A robotic thumb swings across the palm on this piece, which carries the swing's micro servo. Datum: on the swing axis; x toward the thumb, z up.

- Lower lug: top at z = -12, under a 0.5 mm washer. An M3 x 10 shank screw with 3.6 mm of thread comes up through it.
- Upper lug: underside at z = 21.3; it holds the servo's horn, shaft on the axis.
- Servo: 22.8 x 12.2 mm, shaft in two ball bearings, 6.1 mm from one end, 15.9 mm below the ears; ears 32.3 mm long, 2.0 mm tapping screws 27.8 mm apart. Its lead leaves at the shaft end, and a clamp holds it on the -y side, with two 2.0 mm tapping screws into the carrier at x = ±4, z = -8.95.
- Thumb: M3 pin at (48, 0, 19.5), axis along y, thumb tilted 8° down, bending up 90°. Its fork is 6.6 mm wide, the floor 9 mm from the pin.
- The closing line rises on the axis from z = -26 and must pass 6 mm above the pin; up to 86 N. The return cord passes 3.5 mm below it.
- Swing 100°. Storage to 50 °C. 20 a year.

To spare the servo the line's pull, the floor takes its downward part. It is 5.1 mm thick, stands on the washer, and holds the swing screw in a 1.2 mm shank seat with a pilot hole above. The servo is not spared all of it: the line climbs at about 45°, so at 86 N it also pulls sideways with some 60 N, 14 mm below the middle of the lower lug. That tips the carrier against the upper lug, 38 mm above the lower one, and puts 60 x 14 / 38 = 22 N across the servo's shaft. The line only reaches 86 N when something holds the thumb back, and that tips the carrier the same way: on the pad of the straight thumb, 37 mm beyond the pin and 85 mm from the axis, it pushes with 86 x 6 / 37 = 14 N, which adds 14 x 85 / 38 = 31 N. The shaft's ball bearings have to carry these 53 N, so a servo with plain bushes won't do. The servo slides in from the open -y side, lead and all, and its ears rest at z = 10. The closed side keeps a wall of 2.15 mm.

A neck, 12 mm wide, leads to a fin that ends in the thumb's 6 mm tongue. The line comes from far below but has to run over the top of the joint. It turns round the 4 mm shoulder of a screw in a cross boss, then climbs a 2.4 mm slot in the fin onto a drum. A 2.6 mm bar across the slot keeps the cord close to the drum.

I print it in PETG on its closed side, so the layers run along the fin and the slot's support pulls out at its open edge. The pin and guide-screw holes are drilled afterwards.

The model, in CadQuery:

```python
"""Thumb carrier."""

import math
import cadquery as cq

PLAY = 0.2  # the gap under the guide screw's head
LEAD_IN = 0.5
ST20_PILOT = 1.6  # as packed with a micro servo
MICRO_SCREW_L = 8
PAST_TIP = 1.5  # a pilot hole is so much deeper than its screw
STOUT_PIN_D = 3
SWING_PIN_D, SWING_PIN_PILOT = 3, 2.6
GUIDE_SCREW_PILOT, GUIDE_SCREW_SHOULDER, GUIDE_SCREW_LONG = 2.6, 4, 10
MICRO_LONG, MICRO_WIDE, MICRO_EARS, MICRO_EAR_T = 22.8, 12.2, 32.3, 2.5
MICRO_PITCH, MICRO_DOWN, MICRO_NOSE = 27.8, 15.9, 6.1
SERVO_PLAY = 0.5
FIN_STEP = 0.7
FIN_EDGE = 2.4
FIN_ROOT = 5
WIDE, BULB, BACK, TONGUE, CROTCH = 19.5, 9.8, 8, 6, 9  # the thumb's base knuckle
ARM, CORD, BEND, MOUTH = 6, 3.5, 90, 6.3
RIM_PLAY = 0.5
STOP_PLAY = 0.1
PIN_SNUG = 0.1
PIN_PLAY = 0.2
LINE_D, CORD_D = 0.5, 1.5  # braided polyethylene line of 350 N, and braided elastic cord of 2 mm as it is when stretched
LIP = 1.8
GROOVE_W = 2.4
CARRIER_SIDE, CARRIER_HEEL, CARRIER_BLOCK, CARRIER_NOSE = 8.5, 11, 19.8, 26.5
CARRIER_TOP, CARRIER_NECK, CARRIER_SKIRT, CARRIER_FLOOR, CARRIER_EDGE = 20, 14, 8, 11.5, 1.5
NECK_W, NECK_R = 12, 3
POCKET_SIDE = (MICRO_WIDE + SERVO_PLAY) / 2
MICRO_SEAT, HEEL_POST, FLOOR_CUT = 10, 6.5, 4.8  # the servo's ears, the post under the inner one, and the corner that the line passes
POCKET_FLOOR = MICRO_SEAT - MICRO_DOWN - SERVO_PLAY
THUMB_KNUCKLE, THUMB_DIP, THUMB_FIN = (48, 0, 19.5), 8, 28
THUMB_TAIL = [(-8, 10, 4), (-16, -8, 3), (-THUMB_FIN, -10, 3), (1 - THUMB_FIN, -21, 3), (-16, -18, 5), (-4, -BACK, 3)]  # x, z, radius
GUIDE_AT, GUIDE_BOSS, GUIDE_BOSS_L = (-12, -11), 7, 15  # the guide screw's place from the knuckle, and its boss
CORD_BAR_AT, CORD_BAR_D = (-1, -6.5), 2.6  # a bar across the fin's slot keeps the cord close to the drum
SWING_PIN_IN = 1.2
LUG_T = 5
CLAMP_T = 3.6
CLAMP_SCREW_X = 4

THUMB_ON_CARRIER = cq.Location(THUMB_KNUCKLE, (0, 1, 0), THUMB_DIP)
MICRO_ON_CARRIER = cq.Location((0, 0, MICRO_SEAT), (0, 0, 1), 180)


def point(place, *at):
    return (place * cq.Location(at)).toTuple()[0]


def polar(r, angle):
    return cq.Vector(r * math.cos(math.radians(angle)), r * math.sin(math.radians(angle)))


def facing(at, way):
    """A place whose z points that way, along y or z."""
    return cq.Location(cq.Plane(at, (1, 0, 0), way))


def ear_holes():
    return [(MICRO_NOSE - MICRO_LONG / 2 + way * MICRO_PITCH / 2, 0) for way in (-1, 1)]


def drum():
    """The round floor of a tongue's groove, which line and cord run on: how far its centre lies to the palm side of the pin, and its radius."""
    palm_side, back = ARM - LINE_D / 2, CORD - CORD_D / 2
    return (palm_side - back) / 2, (palm_side + back) / 2


SWING_PIN_SEAT = facing((0, 0, SWING_PIN_IN - CARRIER_FLOOR), (0, 0, -1))
MICRO_SCREWS = [MICRO_ON_CARRIER * cq.Location((x, y, MICRO_EAR_T)) for x, y in ear_holes()]
CLAMP_SCREWS = [facing((way * CLAMP_SCREW_X, -POCKET_SIDE - CLAMP_T, (POCKET_FLOOR - CARRIER_FLOOR) / 2), (0, -1, 0)) for way in (-1, 1)]
GUIDE_SEAT = THUMB_ON_CARRIER * facing((GUIDE_AT[0], GUIDE_BOSS_L / 2 + PLAY - GUIDE_SCREW_LONG, GUIDE_AT[1]), (0, 1, 0))  # where its shoulder stops


def rod(place, d, long):
    """A cylinder that starts at a place and runs along its z, or along -z if long is negative."""
    return cq.Workplane(cq.Plane(place)).circle(d / 2).extrude(long)


def cut_mouths(body, places, d):
    """The lead-in of a hole that starts at each place and runs along its -z."""
    for place in places:
        cone = cq.Solid.makeCone(d / 2 - 0.05, d / 2 + 2 * LEAD_IN, 2 * LEAD_IN + 0.05)
        body = body.cut(cone.moved(place * cq.Location((0, 0, -LEAD_IN))))
    return body


def cut_pilots(body, places, pilot, long):
    for place in places:
        body = body.cut(rod(place, pilot, -long - PAST_TIP))
    return body


def cut_tongue(body):
    """Leaves the tongue of a knuckle, with a stop at each end of its bend."""
    far, rim, room = 3 * BULB, CROTCH - RIM_PLAY, BULB + RIM_PLAY
    shut = [polar(CROTCH - STOP_PLAY, BEND) + polar(along, BEND + 90) for along in (0, 0.9 * BULB + 0.4)]
    nose = [polar(CROTCH, 0) + polar(along, -90) for along in (0.1 * BACK, 0.5 * BACK)]
    side = cq.Workplane("XZ", origin=(0, WIDE, 0))
    swept = (  # what the fork's floor sweeps
        cq.Workplane("XZ", origin=(0, WIDE, 0))
        .polyline([(0, 0), (0, -far), (far, -far), (far, far), shut[1] + polar(far, BEND), shut[1], shut[0]])
        .close()
        .extrude(2 * WIDE)
        .cut(cq.Workplane(side.plane).circle(rim).extrude(2 * WIDE))
        .cut(
            cq.Workplane(side.plane)
            .polyline([(0, 0), (0, -rim), polar(rim, -62), nose[1], nose[0], polar(rim, 12)])
            .close()
            .extrude(2 * WIDE)
        )
    )
    body = body.cut(swept)
    edge = polar(room, BEND + 90)
    top = edge + polar(far, BEND)
    halfway = polar(room, BEND / 2 + 180)
    for way in (1, -1):
        cheek = (  # room for a cheek
            cq.Workplane("XZ", origin=(0, -way * TONGUE / 2, 0))
            .moveTo(edge.x, edge.y)
            .threePointArc((halfway.x, halfway.y), (0, -room))
            .lineTo(0, -far)
            .lineTo(far, -far)
            .lineTo(far, far)
            .lineTo(top.x, top.y)
            .close()
            .extrude(way * WIDE)
        )
        body = body.cut(cheek)
    body = body.cut(rod(facing((0, -TONGUE, 0), (0, 1, 0)), STOUT_PIN_D + PIN_PLAY, 2 * TONGUE))
    return cut_mouths(body, [facing((0, way * (TONGUE / 2 + 0.2), 0), (0, way, 0)) for way in (1, -1)], STOUT_PIN_D + PIN_PLAY)


def rounded(corners):
    """A polygon whose corners are x, y and a radius."""
    points = [(x, y) for x, y, r in corners]
    outline = cq.Sketch().polygon([*points, points[0]])
    for x, y, r in corners:
        if r:
            outline = outline.reset().vertices(cq.selectors.NearestToPointSelector((x, y, 0))).fillet(r)
    return outline.reset()


def slab(corners, thick):
    """A rounded polygon in x and z, with its thickness centred on y = 0."""
    return cq.Workplane("XZ", origin=(0, thick / 2, 0)).placeSketch(rounded(corners)).extrude(thick)


def build_fin(tail):
    """A fin that ends in the tongue of a base knuckle, about that knuckle's pin. The tail's corners run from the palm side round to the back."""
    fin = slab([*tail, (2 * BULB, -BACK, FIN_ROOT), (2 * BULB, CROTCH + 1, FIN_ROOT)], TONGUE + 2 * FIN_STEP)
    fin = fin.faces("|Y").edges().fillet(FIN_EDGE)
    return cut_tongue(fin)


far = 2 * THUMB_KNUCKLE[0]
(centre, radius), lip = drum(), point(THUMB_ON_CARRIER, -MOUTH, 0, CROTCH)
pocket = (-MICRO_NOSE - SERVO_PLAY / 2, MICRO_LONG - MICRO_NOSE + SERVO_PLAY / 2)

block = rounded([(CARRIER_BLOCK, CARRIER_SIDE, CARRIER_EDGE + 0.5), (-CARRIER_HEEL, CARRIER_SIDE, POCKET_SIDE),
                 (-CARRIER_HEEL, -POCKET_SIDE, POCKET_SIDE - 2), (CARRIER_BLOCK, -POCKET_SIDE, 0)])
carrier = (
    cq.Workplane("XY", origin=(0, 0, -CARRIER_FLOOR))
    .placeSketch(block)
    .extrude(CARRIER_FLOOR + CARRIER_TOP)
    .faces(">Z")
    .edges()
    .chamfer(CARRIER_EDGE / 2)
)

# the floor slopes away under the closed side
carrier = carrier.cut(
    cq.Workplane("YZ", origin=(-far, 0, 0))
    .polyline([(CARRIER_SIDE, -CARRIER_SKIRT), (CARRIER_SIDE - CARRIER_FLOOR + CARRIER_SKIRT, -CARRIER_FLOOR), (CARRIER_SIDE, -CARRIER_FLOOR)])
    .close()
    .extrude(2 * far)
)

# room for the line at its front corner, and for the lead under the heel
carrier = carrier.cut(
    cq.Workplane("XZ", origin=(0, far, 0))
    .polyline([(CARRIER_BLOCK, FLOOR_CUT - CARRIER_FLOOR), (CARRIER_BLOCK - FLOOR_CUT, -CARRIER_FLOOR), (CARRIER_BLOCK, -CARRIER_FLOOR)])
    .close()
    .extrude(2 * far)
)
carrier = carrier.cut(
    cq.Workplane(origin=(pocket[0] - CARRIER_HEEL, 0, MICRO_SEAT - HEEL_POST - far))
    .box(CARRIER_HEEL, 2 * far, far, centered=(False, True, False))
)

# the neck
carrier = carrier.union(
    slab([(CARRIER_BLOCK - 1, 0, 0), (CARRIER_NOSE, 0, NECK_R), (CARRIER_NOSE, CARRIER_NECK, NECK_R), (CARRIER_BLOCK - 1, CARRIER_NECK, 0)], NECK_W)
)
carrier = carrier.union(cq.Workplane(obj=build_fin(THUMB_TAIL).val().moved(THUMB_ON_CARRIER)))
carrier = carrier.union(rod(THUMB_ON_CARRIER * facing((GUIDE_AT[0], -GUIDE_BOSS_L / 2, GUIDE_AT[1]), (0, 1, 0)), GUIDE_BOSS, GUIDE_BOSS_L))

# the line comes up round the guide screw onto the drum, and the cord runs between drum and bar
slot = slab([(CARRIER_NOSE, 0, 0), (far, 0, 0), (far, far, 0), (lip[0], far, 0), (lip[0], lip[2], LIP), (CARRIER_NOSE, 2 * NECK_R, 0)], GROOVE_W)
for x, z, d in ((0, centre, 2 * radius), (*CORD_BAR_AT, CORD_BAR_D)):
    slot = slot.cut(rod(THUMB_ON_CARRIER * facing((x, -GROOVE_W, z), (0, 1, 0)), d, 2 * GROOVE_W))
carrier = carrier.cut(slot)

# a micro servo slides into its pocket from the open -y side, lead and all
carrier = carrier.cut(
    cq.Workplane(origin=(pocket[0], POCKET_SIDE - far, POCKET_FLOOR)).box(pocket[1] - pocket[0], far, far, centered=False)
)
# and its ears lie on the end wall and the heel
carrier = carrier.cut(
    cq.Workplane(origin=(pocket[1] + (MICRO_EARS - MICRO_LONG) / 2 - far, POCKET_SIDE - far, MICRO_SEAT)).box(far, far, far, centered=False)
)
# the side wall ends at the axis
carrier = carrier.cut(cq.Workplane(origin=(-far, 0, MICRO_SEAT)).box(far, far, far, centered=(False, True, False)))

carrier = cut_pilots(carrier, MICRO_SCREWS + CLAMP_SCREWS, ST20_PILOT, MICRO_SCREW_L)
for seat, shank, pilot, deep in ((SWING_PIN_SEAT, SWING_PIN_D, SWING_PIN_PILOT, LUG_T), (GUIDE_SEAT, GUIDE_SCREW_SHOULDER, GUIDE_SCREW_PILOT, GUIDE_BOSS_L)):
    carrier = carrier.cut(rod(seat, shank + PIN_SNUG, deep)).cut(rod(seat, pilot, -deep))
carrier = cut_mouths(carrier, [GUIDE_SEAT * cq.Location((0, 0, GUIDE_SCREW_LONG))], GUIDE_SCREW_SHOULDER + PIN_SNUG)

result = carrier
```
